An amplifier box, bolted down in a clean machine, must open for trimming without being unbolted. Design its lid.

Datum: middle of the box's flat rim, which is 40 mm (x) by 72 mm (y) with 2 mm corner radii. Each position below also occurs turned half round.

- The machine's M6 cap heads, 10 mm across and 6 mm high, stand on the rim at (−16, −32). They may sit 0.2 mm off centre, and the lid must lift past them.
- A seal groove in the rim passes 5.45 mm from each M6 centre at its nearest. The lid must cover it and press the cord flat, metal to metal.
- M2.5 pan-head screws at (16.8, −32.8) and (−16.8, −24): heads 5 mm across and 2.1 mm high, on spring washers 5.1 mm across and 0.6 mm thick. They may not stand proud.
- Wiped with isopropanol; no flaking surface; light.
- 300 a year.

Only 0.25 mm is free between an M6 head at its worst place (5.2 mm from the centre) and the seal groove (5.45 mm). I set the lid's edge at 5.2 mm. It clears a centred head by 0.2 mm, just touches one at its worst place, and still covers the groove. In the corner of the notch a 3.5 mm radius keeps more metal over the seal and suits the cutter.

The thickness follows from the screws. A 1.8 mm seat, a 0.6 mm washer and a 2.1 mm head add up to 4.5 mm, so the heads end flush. The sunken seats run out over the lid's edge, which lets the cutter enter from the side and leaves no pocket to hold dirt. Their 3.4 mm radius leaves room round the washer.

I mill it from 6061 plate for low weight and nickel plate it for wiping. The upper edge is rounded to 1.5 mm, except in the notches, and the underside stays flat for the cord.

The model, in build123d:

```python
"""Lid."""

from build123d import *

CASE_W = 40
CASE_L = 72
CASE_R = 2
LID_SCREW_FRONT, LID_SCREW_BACK = (16.8, -32.8), (-16.8, -24)  # in a corner, and behind a mounting hole
LID_T, LID_EDGE_R = 4.5, 1.5
NOTCH_X, NOTCH_Y, NOTCH_R, NOTCH_NOSE_R = -10.8, -26.8, 3.5, 1
SEAT_T, SEAT_R, SEAT_FILLET = 1.8, 3.4, 0.5  # sunken corners
LID_HOLE_D = 2.9


def both_ends(points):
    """The points, and the same turned half round the case's middle."""
    return [*points, *((-x, -y) for x, y in points)]


LID_SCREWS = both_ends([LID_SCREW_FRONT, LID_SCREW_BACK])


def lid_outline():
    x, y = CASE_W / 2, CASE_L / 2
    with BuildSketch(mode=Mode.PRIVATE) as outline:
        Polygon(*both_ends([(-x, NOTCH_Y), (NOTCH_X, NOTCH_Y), (NOTCH_X, -y), (x, -y)]), align=None)
        for corner, r in [((-x, NOTCH_Y), CASE_R), ((NOTCH_X, NOTCH_Y), NOTCH_R), ((NOTCH_X, -y), NOTCH_NOSE_R), ((x, -y), CASE_R)]:
            fillet([outline.vertices().sort_by_distance(p)[0] for p in both_ends([corner])], r)
    return outline.face()


def lid_seats():
    """The sunken corners round the lid's screws, running out over its edge."""
    size = 6 * SEAT_R
    reach = size / 2 - SEAT_R
    (fx, fy), (bx, by) = LID_SCREW_FRONT, LID_SCREW_BACK
    with BuildSketch(mode=Mode.PRIVATE) as seats:
        with Locations(*both_ends([(fx + reach, fy - reach), (bx - reach, by - reach)])):
            RectangleRounded(size, size, SEAT_R)
    return seats.faces()


with BuildPart() as lid:
    with BuildSketch():
        RectangleRounded(CASE_W, CASE_L, CASE_R)
    extrude(amount=LID_T)
    fillet(lid.edges().group_by(Axis.Z)[-1], LID_EDGE_R)
    extrude(lid_outline(), LID_T, (0, 0, 1), mode=Mode.INTERSECT)
    with BuildPart(mode=Mode.SUBTRACT) as seats:
        extrude([Pos(Z=SEAT_T) * seat for seat in lid_seats()], LID_T, (0, 0, 1))
        fillet(seats.edges().group_by(Axis.Z)[0], SEAT_FILLET)
    with Locations(*LID_SCREWS):
        Hole(LID_HOLE_D / 2)

result = lid.part
```
